A 6 kg drone battery drops vertically into its rails and must lock by itself. A thumb, with no tool and no more than 25 N, must free it again. Please design the latch.

It mounts on the aircraft's flat tail face. Take x = 0 there, positive forward, and z from the ground. Two M4 threads start 4 mm ahead of that face at z 286, 24 mm either side of the centre.

The battery's lid has a flange with its top at z 316, ending 0.8 mm behind the tail face. Above the flange the lid's wall stands 2 mm ahead of the face and ends at z 346. Behind the tail there is free space.

Once shut, the latch must hold 60 N of upward pull, the battery's own weight in a sharp drop. It works many times a day in mud, sun and pesticide. 4,000 a year.

Frequent bending without a separate spring suggests acetal, in a UV-stabilised grade because plain acetal turns brittle in the sun, moulded in one piece: a screwed foot 4 mm thick and a tongue 28 mm wide and 2.8 mm thick, rising from z 288 to 356.

The hook projects 2.8 mm and overlaps the lid's flange by 2.4, with 0.3 mm of play above it. Its underside is level, so an upward pull doesn't cam it open. At 60 N the tongue sees only about 6 MPa.

The top of the hook is a ramp. As the battery drops, it pushes the hook back by 2.4 mm, 28 mm above the root. The strain there is 3 × 2.4 × 1.4 / 28.3² = 1.3%, which acetal can repeat if the root is rounded. The tongue's front meets the foot's 1.2 mm step just where each bend pulls hardest, and a crack would start from a sharp corner there, so it has a 1 mm radius.

The tongue runs on to 10 mm above the lid's wall, where a thumb can reach its front and has leverage. Pushed at its top it frees the hook with about 15 N, at 1% strain. The face is plain there, as the thumb pushes square on it and the flange passes only 0.4 mm in front: grip ribs 0.8 mm proud would stand 0.4 mm into the flange's path, and the dropping battery could land on them and fail to lock. A 1 mm chamfer on the tongue's top front edge leads the flange past. Slots of 2 mm part the tongue from the foot's ears.

The model, in FreeCAD:

```python
"""Battery latch. Hooks over the lid's flange as the battery drops in; a thumb pushes it astern. It lies on the tail at x = 0."""

import math
import FreeCAD as App
import Part
from FreeCAD import Vector

WALL = 2  # moulded covers
DRAFT = 1
COVE = WALL / 2  # radius of a moulding's inside corners
CLEAR = {2: 2.4, 2.5: 2.9, 3: 3.4, 4: 4.5, 5: 5.5, 6: 6.2}  # clearance hole for each screw
TAIL_SCREW = 24
SOCKET_SCREWS = [(y, 286) for y in (-TAIL_SCREW, TAIL_SCREW)]
GASKET = 1
BATTERY_Z = (60, 312, 354)
LID_Z = BATTERY_Z[1] + GASKET
RIM_T = 3
LATCH = (28, 2.8)
LATCH_ROOT = 288
LATCH_TOP = 356
LATCH_BASE = 4
LATCH_HOOK = 2.8


def tan(angle):
    return math.tan(math.radians(angle))


def both_ends(half):
    return [*half, *((-x, y) for x, y in reversed(half))]


def outline(points, x, r):
    """A closed polygon of (y, z) points at x, with rounded right-angled corners."""
    corners = [Vector(x, y, z) for y, z in points]
    arcs = []
    for i, corner in enumerate(corners):
        a = (corners[i - 1] - corner).normalize() * r
        b = (corners[(i + 1) % len(corners)] - corner).normalize() * r
        arcs.append((corner + a, corner + (a + b) * (1 - math.sqrt(0.5)), corner + b))
    edges = []
    for i, arc in enumerate(arcs):
        edges.append(Part.Arc(*arc).toShape())
        edges.append(Part.LineSegment(arc[2], arcs[(i + 1) % len(arcs)][0]).toShape())
    return Part.Wire(edges)


def prism(points, y0, y1):
    """A polygon of (x, z) points extruded from y0 to y1."""
    corners = [Vector(x, y0, z) for x, z in points]
    return Part.Face(Part.makePolygon([*corners, corners[0]])).extrude(Vector(0, y1 - y0, 0))


(wide, thick), (y, z) = LATCH, SOCKET_SCREWS[1]
face, catch = thick - LATCH_BASE, LID_Z + RIM_T + 0.3
lean = LATCH_BASE * tan(DRAFT)


def foot_outline(x, r, inset=0):
    half = [
        (y + 8 - inset, z - 9 + inset),
        (y + 8 - inset, z + 9 - inset),
        (wide / 2 + 2 + inset, z + 9 - inset),
        (wide / 2 + 2 + inset, LATCH_ROOT - inset),
    ]
    return outline(both_ends(half), x, r)


tongue = outline(both_ends([(wide / 2, LATCH_ROOT - 6), (wide / 2, LATCH_TOP)]), -LATCH_BASE, 5)
latch = Part.Face(tongue).extrude(Vector(thick, 0, 0))

# carries the root's radius, just under the foot's drafted top
root = Part.makeBox(1 - face, wide, 0.8, Vector(face - 1, -wide / 2, LATCH_ROOT - 0.9))
latch = latch.fuse(root).removeSplitter()
bend = Vector(face, 0, LATCH_ROOT - 0.1)
latch = latch.makeFillet(COVE, [e for e in latch.Edges if e.CenterOfMass.distanceToPoint(bend) < 0.01])  # each bend pulls hardest here

foot = Part.makeLoft([foot_outline(-LATCH_BASE, 1.5), foot_outline(0, 1.5 - lean, lean)], True, True)
# The root block ends flush with the foot at x = 0.
latch = latch.fuse(foot).removeSplitter()

hook = prism([(face, catch), (face + LATCH_HOOK, catch), (face + LATCH_HOOK, catch + 1.2), (face, catch + 8)], 2 - wide / 2, wide / 2 - 2)
latch = latch.fuse(hook).removeSplitter()

# 1 mm chamfer leads the flange past
latch = latch.cut(prism([(face - 2, LATCH_TOP + 1), (face + 1, LATCH_TOP - 2), (face + 1, LATCH_TOP + 1)], -wide, wide))

for spot in SOCKET_SCREWS:
    latch = latch.cut(Part.makeCone(CLEAR[4] / 2, CLEAR[4] / 2 + lean, LATCH_BASE, Vector(-LATCH_BASE, *spot), Vector(1, 0, 0)))

result = latch.removeSplitter()
Part.show(result)
```
